The last gear of a steering servo turns the horn. Millimetres from the underside of its toothed wheel, z up along its axis.
- Driven at 9:34 by a steel pinion: 9 teeth, module 0.4, 25°, shift +0.35, axis 8.6 away at +x, teeth from z 0 to 3.75. Above them, up to z 5.2, the pinion carries a wheel 11.2 across, which the shaft must clear.
- Two ball bearings, bore 5, inner rings 6.1 across: z -5 to -2.5 and z 5.5 to 8. Total float 0.2; slide fit.
- Case hole 5.2, up to z 8.95.
- Horn: 21-tooth spline, 4.9 across, z 9.8 to 13.2, with an M2.5 screw.
- Stop pin 1.5, pressed in at radius 5 toward -x, loaded with 90 N.
- Sensor key from below: sleeve 3.7 across up to z -2.1, then a tongue 1.25 x 2.8, long side along y, 0.3 off the axis toward +x, up to z 0.1. The tongue is pressed.
- Stall: 0.45 N m, with 45 N sideways at z 13.2.
- Lightness matters. 50,000 a year.

At stall the teeth carry 0.45 N m / 6.8 mm = 66 N. Over a 3.3 mm face this puts about 835 MPa on the flanks at the pitch point, which 7075-T6 bears with some wear. Steel would wear less but weigh nearly three times as much.

I make wheel, journals and spline in one piece, so torque crosses no joint between teeth and horn spline. It is turned from bar, the spline rolled, the wheel hobbed, and then anodised.

The weakest section in torsion is the spline round its thread: 450 N mm on a ring of 4.3 by 2.5 mm gives about 33 MPa.

The journals are 4.985 mm, so they slide into the bearings and nothing is pressed through the balls. Shoulders of 5.7 mm touch only the inner rings, and stand 7.8 mm apart between rings 8 mm apart.

A 3.9 mm socket leaves the key's sleeve free all round. Its slot is 1.19 mm wide, tight on the 1.25 mm tongue.

The model, in CadQuery:

```python
"""Output gear. Wheel, both journals and spline in one piece. Origin: the underside of the wheel."""

import math
import cadquery as cq


class Teeth:
    def __init__(self, count, module, angle, shift, backlash):
        self.count = count
        self.module = module
        self.angle = angle
        self.shift = shift
        self.backlash = backlash


FIT, LEAD_IN = 0.05, 0.3
COARSE = 0.4
SLOW_SHIFT = 0.35
WHEEL_LASH = 0.035
TOPPING = 0.25  # modules off the diameter of each pinion, which leaves its teeth a land
OUTPUT_WHEEL = Teeth(34, COARSE, 25, -SLOW_SHIFT, WHEEL_LASH)
END_PLAY = 0.2
PASSING = 0.45
FIRST_FACE = 0.6
SECOND_FACE = 0.7
OUTPUT_FACE = 3.3
FIRST_Z = 19
SECOND_Z = FIRST_Z + FIRST_FACE + PASSING
OUTPUT_Z = SECOND_Z + SECOND_FACE + PASSING
SPLINE_TEETH, SPLINE_ROOT_D, SPLINE_LAND = 21, 4.3, 0.1  # 21-tooth servo spline, 4.9 across
SPLINE_D, SPLINE_TOP_Z, SPLINE_Z, SPLINE_RUN_OUT, SPLINE_BREAK = 4.9, 34.4, 31, 0.7, 0.25
HORN_THREAD, HORN_PITCH, HORN_DEPTH, HORN_DRILL_DEPTH = 2.5, 0.45, 4, 5.4  # M2.5 horn screw
BEARING_BORE = 5
BEARING_W = 2.5
RELIEF = 0.1
UPPER_Z, LOWER_Z = 26.7, 16.2
JOURNAL_D, SHOULDER_D, RIM_BREAK = BEARING_BORE - 0.015, 5.7, 0.2  # the shoulders meet the inner rings only
SHAFT_END_Z = LOWER_Z + END_PLAY
STOP_D = 1.5
STOP_R = 5
KEY_D = 3.7
KEY_FLOAT = 0.1
TONGUE_T, TONGUE_W, TONGUE_X, TONGUE_GRIP = 1.25, 2.8, 0.3, 0.06
SOCKET_D, SOCKET_DEPTH, SLOT_DEPTH = KEY_D + 2 * KEY_FLOAT, 3.4, 1.5
SLOT_W, SLOT_L = TONGUE_T - TONGUE_GRIP, TONGUE_W + FIT


def polar(radius, degrees):
    return radius * math.cos(math.radians(degrees)), radius * math.sin(math.radians(degrees))


def tip_d(teeth):
    return teeth.module * (teeth.count + 2 + 2 * teeth.shift - (TOPPING if teeth.count < 12 else 0))


def root_d(teeth):
    return teeth.module * (teeth.count - 2.5 + 2 * teeth.shift)


def gear_outline(teeth):
    """Involute teeth, the first on +x."""
    angle, pitch_r = math.radians(teeth.angle), teeth.module * teeth.count / 2
    base_r, root_r, tip_r = pitch_r * math.cos(angle), root_d(teeth) / 2, tip_d(teeth) / 2
    thickness = teeth.module * (math.pi / 2 + 2 * teeth.shift * math.tan(angle)) - teeth.backlash

    def half_tooth(r):
        pressure = math.acos(min(base_r / r, 1))
        return math.degrees(thickness / (2 * pitch_r) + math.tan(angle) - angle - math.tan(pressure) + pressure)

    def flank_point(r, side, turn):
        return polar(r, turn + side * half_tooth(r))

    start_r, pitch = max(base_r, root_r), 360 / teeth.count
    middle_r = (start_r + tip_r) / 2
    outline = cq.Workplane("XY").moveTo(*flank_point(root_r, -1, 0))
    for k in range(teeth.count):
        turn = k * pitch
        if start_r > root_r:
            outline = outline.lineTo(*flank_point(start_r, -1, turn))
        outline = (
            outline.threePointArc(flank_point(middle_r, -1, turn), flank_point(tip_r, -1, turn))
            .threePointArc(polar(tip_r, turn), flank_point(tip_r, 1, turn))
            .threePointArc(flank_point(middle_r, 1, turn), flank_point(start_r, 1, turn))
        )
        if start_r > root_r:
            outline = outline.lineTo(*flank_point(root_r, 1, turn))
        outline = outline.threePointArc(polar(root_r, turn + pitch / 2), flank_point(root_r, -1, turn + pitch))
    return outline.close()


def spline_corners():
    """The V-shaped teeth of the spline, each with a narrow land."""
    pitch, land = 360 / SPLINE_TEETH, math.degrees(SPLINE_LAND / SPLINE_D)
    return [polar(d / 2, k * pitch + turn) for k in range(SPLINE_TEETH)
            for d, turn in ((SPLINE_D, -land), (SPLINE_D, land), (SPLINE_ROOT_D, pitch / 2))]


def half_section(*corners):
    """The section of a round piece, as (diameter, height) corners, ready to revolve about z."""
    return cq.Workplane("XZ").polyline([(d / 2, z) for d, z in corners]).close()


def tip_chamfer(face_d, face_z, rim_d, rim_z):
    """The ring that is taken off the ends of teeth, from a diameter on their end face to a height on their tips."""
    outside = 2 * rim_d - face_d
    return half_section((face_d, face_z), (outside, face_z), (outside, 2 * rim_z - face_z)).revolve(360, (0, 0), (0, 1))


end, foot, shoulder, spline, top = (z - OUTPUT_Z for z in (SHAFT_END_Z, LOWER_Z + BEARING_W, UPPER_Z - END_PLAY, SPLINE_Z, SPLINE_TOP_Z))
run_out, journal_end, rim = spline - SPLINE_RUN_OUT, shoulder + BEARING_W + 2 * LEAD_IN, tip_d(OUTPUT_WHEEL)
teeth = (
    cq.Workplane("XY", origin=(0, 0, run_out))
    .polyline(spline_corners())
    .close()
    .extrude(top - run_out)
    .cut(tip_chamfer(SPLINE_D - 2 * SPLINE_BREAK, top, SPLINE_D, top - SPLINE_BREAK))
)
shaft = half_section(
    (0, end), (JOURNAL_D - LEAD_IN, end), (JOURNAL_D, end + LEAD_IN), (JOURNAL_D, foot), (SHOULDER_D, foot),
    (SHOULDER_D, shoulder), (JOURNAL_D, shoulder), (JOURNAL_D, journal_end), (SPLINE_D, journal_end + LEAD_IN),
    (SPLINE_D, run_out), (SPLINE_ROOT_D - FIT, spline), (0, spline),
).revolve(360, (0, 0), (0, 1))

gear = gear_outline(OUTPUT_WHEEL).extrude(OUTPUT_FACE)
for face, inward in ((0, RIM_BREAK), (OUTPUT_FACE, -RIM_BREAK)):
    gear = gear.cut(tip_chamfer(rim - 2 * RIM_BREAK, face, rim, face + inward))
gear = (
    gear.union(shaft)
    .union(teeth)
    .faces(">Z")
    .workplane(origin=(0, 0, top))
    .cskHole(HORN_THREAD, HORN_THREAD + 2 * RELIEF, 90, depth=HORN_DEPTH)
    .faces(">Z")
    .workplane(origin=(0, 0, top))
    .hole(HORN_THREAD - HORN_PITCH, HORN_DRILL_DEPTH)
)

# Socket for the sensor key, slot for its tongue and hole for the stop pin
socket = cq.Workplane("XY", origin=(0, 0, end)).circle(SOCKET_D / 2).extrude(SOCKET_DEPTH)
slot = (
    cq.Workplane("XY", origin=(TONGUE_X, 0, end + SOCKET_DEPTH))
    .slot2D(SLOT_L, SLOT_W, 90)
    .extrude(SLOT_DEPTH)
)
stop = cq.Workplane("XY", origin=(-STOP_R, 0, 0)).circle(STOP_D / 2).extrude(OUTPUT_FACE)

result = gear.cut(socket).cut(slot).cut(stop)
```
